Carries one of two jaws that hold a screw under a screwdriver bit, and swings outward to let the screw through. Heights from the nose tip, offsets from the screw's axis, mm.

- Jaw: half-round, 34 across, its shoulder at 17; half spigot 19.95 across, up to 24.3. Two 2.5 mm pins at 21, 7.6 either side.
- Head: starts at 38.5. Pivot pin, 4 across, at height 54, offset 16, in a slot 5 wide whose floor is at offset 10.
- Closing spring, 6.6 across, at height 71, from offset 5 to 17; 35 N. An M8 x 5 plug backs it.
- M6 screws, heads 10, drop in from a tube that leans 29 degrees along the parting plane. The next screw rests on this part, at 37.5.
- Opens about 3.5 degrees for each screw, 10 at most.
- Below 60, reach no further out than offset 25, even open.
- 300 a year.

Jaw seat, pivot and spring lie at three heights, so the holder is a half-round block, one corner squared, with a thin blade rising to a tail. It is milled from 42CrMo4 bar and phosphated.

- A half bore, 20 mm across and 7.5 mm deep, centres the jaw; pins hold it, so a worn jaw comes off alone.
- The blade is 4.9 mm thick, for 0.1 mm of play in the slot. Its heel shuts on the slot's floor, which sets the closed position.
- The tail is 16 mm wide and 8 mm thick, threaded M8 for the spring's plug. On 17 mm of lever, 35 N gives 0.6 N m.
- A funnel narrows from 19 to 10.8 mm. Its rim is shifted 2 mm toward the feed tube, because screws arrive leaning from there.
- The top face, at 37.5 mm, is the ledge for the waiting screw and clears the head by 1 mm.
- Fully open, it reaches 23.4 mm.

CAD program (CadQuery, mm):

```python
"""Left jaw holder. z = 0 is the jaw's shoulder, 17 above the nose tip; +y points outward from the screw's axis, -x toward the feed tube."""

from math import sqrt
import cadquery as cq

SIDES = (-1, 1)
SLIP = 0.05  # added to the pivot pin's hole, so that the holder swings freely
LEAD_IN = 0.3  # chamfer at the mouth of a reamed or tapped hole

PASSAGE_D = 10.4  # passage and jaws take ISO 4762 M6 screws, 16 to 20 long
BLADE_T = 5
TAIL_FLAT_Y = 10
JAW_L = 17
JAW_D = 34
JAW_SPIGOT_D = 20
JAW_SPIGOT_L = 7.5
JAW_PIN_X, JAW_PIN_Z, JAW_PIN_D = 7.6, 21, 2.5
LEDGE_Z, FUNNEL_D, FUNNEL_X = 37.5, 19, -2  # the funnel leans toward the feed tube: its rim's centre lies 2 off the screw's axis
JAW_PIVOT_Y = 16
JAW_PIVOT_Z = 54
PIVOT_D = 4
BLADE_Y, TAIL_Y, TAIL_Z, TAIL_W, TAIL_R = (11.5, 20.5), (14, 22), (65, 77), 16, 2
JAW_SPRING_Z = 71
JAW_PLUG = 8
HEEL_L = 8  # each blade shuts on the floor of its slot, which centres the jaws

JAW_ROOT_R = 0.5

HOLDER_L, HOLDER_TAIL, HOLDER_END, BLADE_W = LEDGE_Z - JAW_L, TAIL_Z[0] - JAW_L, TAIL_Z[1] - JAW_L, BLADE_T - 0.1

# half-round body, squared toward the feed tube
r = JAW_D / 2
holder = (
    cq.Workplane("XY")
    .moveTo(-r, 0)
    .lineTo(r, 0)
    .threePointArc((r / sqrt(2), r / sqrt(2)), (0, r))
    .lineTo(-r, r)
    .close()
    .extrude(HOLDER_L)
    .edges(cq.selectors.NearestToPointSelector((-r, r, HOLDER_L / 2)))
    .fillet(3)
)

# blade
hollows = [(TAIL_Y[0], HOLDER_TAIL - 1), (BLADE_Y[1], HOLDER_TAIL - 3)]
blade = (
    cq.Workplane("YZ")
    .polyline([
        (TAIL_FLAT_Y, HOLDER_L),
        (JAW_D / 2 - 0.2, HOLDER_L),
        (BLADE_Y[1], HOLDER_L + 6),
        hollows[1],
        (TAIL_Y[1], HOLDER_TAIL),
        (TAIL_Y[1], HOLDER_END),
        (TAIL_Y[0], HOLDER_END),
        hollows[0],
        (BLADE_Y[0], HOLDER_TAIL - 6),
        (TAIL_FLAT_Y, HOLDER_L + HEEL_L),
    ])
    .close()
    .extrude(BLADE_W / 2, both=True)
)
for y, z in hollows:
    blade = blade.edges(cq.selectors.NearestToPointSelector((0, y, z))).fillet(4.2)

# tail
tail = (
    cq.Workplane("XY")
    .box(TAIL_W, TAIL_Y[1] - TAIL_Y[0], HOLDER_END - HOLDER_TAIL)
    .edges("|Y")
    .fillet(TAIL_R)
    .translate((0, (TAIL_Y[0] + TAIL_Y[1]) / 2, (HOLDER_TAIL + HOLDER_END) / 2))
)

# seat of the jaw's spigot
seat = (
    cq.Workplane("XZ")
    .polyline([
        (0, 0),
        (JAW_SPIGOT_D / 2 + JAW_ROOT_R, 0),
        (JAW_SPIGOT_D / 2, JAW_ROOT_R),
        (JAW_SPIGOT_D / 2, JAW_SPIGOT_L),
        (0, JAW_SPIGOT_L),
    ])
    .close()
    .revolve(360, (0, 0), (0, 1))
)

funnel = (
    cq.Workplane("XY", origin=(0, 0, JAW_SPIGOT_L))
    .circle((PASSAGE_D + 0.4) / 2)
    .workplane(offset=HOLDER_L - JAW_SPIGOT_L)
    .center(FUNNEL_X, 0)
    .circle(FUNNEL_D / 2)
    .loft(ruled=True)
)

holder = holder.union(blade).union(tail).cut(seat).cut(funnel)

# pivot
holder = (
    holder.copyWorkplane(cq.Workplane("YZ", origin=(BLADE_W / 2, 0, 0)))
    .pushPoints([(JAW_PIVOT_Y, JAW_PIVOT_Z - JAW_L)])
    .cskHole(PIVOT_D + SLIP, PIVOT_D + SLIP + 2 * LEAD_IN, 90)
)

# spring pins
holder = (
    holder.copyWorkplane(cq.Workplane("ZX", origin=(0, JAW_D / 2, 0)))
    .pushPoints([(JAW_PIN_Z - JAW_L, s * JAW_PIN_X) for s in SIDES])
    .hole(JAW_PIN_D, 11.5 + 0.5)
)

# spring plug
holder = (
    holder.copyWorkplane(cq.Workplane("ZX", origin=(0, TAIL_Y[1], 0)))
    .pushPoints([(JAW_SPRING_Z - JAW_L, 0)])
    .cskHole(JAW_PLUG, JAW_PLUG + 2 * LEAD_IN, 90)
)

result = holder
```
